Oil and coolant must not creep under the terminal box of a machine-tool motor. The box sits on a flat aluminium face, metal to metal, drawn down by four M5 screws inside the seal line. Its base has a groove 5 wide and 1.2 deep, whose centreline is a 73 x 82 rectangle with R6 corners. The seal has to stay in the groove while the box is turned over and fitted by hand. 5,000 a year.

Metal contact fixes the squeezed height at 1.2 mm, so the free thickness sets the squeeze: 1.5 mm sheet gives 20%. NBR resists the oil.

Rubber changes shape but hardly volume, so it needs room sideways. A band 3.2 wide has a section of 4.8 mm² in a groove of 6.0 mm². It can spread, and the box still comes down on metal, so its screws stay tight.

The band is a plain closed frame, cut flat on a steel-rule die without a joint. It follows the groove's centreline, with corners of 7.6 outside and 4.4 inside. A self-adhesive back holds it in the groove when the box is turned over.

The part in CadQuery (millimetres):

```python
"""Box gasket. Stuck into its groove under the box. X = 0 is the middle of the box; the groove's middle lies at X = -3.5."""

import cadquery as cq

GASKET_T = 1.5
CHANNEL_X = -3.5
CHANNEL = (73, 82)
CHANNEL_R = 6
BOX_GASKET_W = 3.2


def channel_block(width):
    """A rounded block whose outline lies width / 2 outside the line of the base's gasket."""
    return (
        cq.Workplane("XY", origin=(CHANNEL_X, 0, 0))
        .rect(CHANNEL[0] + width, CHANNEL[1] + width)
        .extrude(GASKET_T)
        .edges("|Z")
        .fillet(CHANNEL_R + width / 2)
    )


result = channel_block(BOX_GASKET_W).cut(channel_block(-BOX_GASKET_W))
```
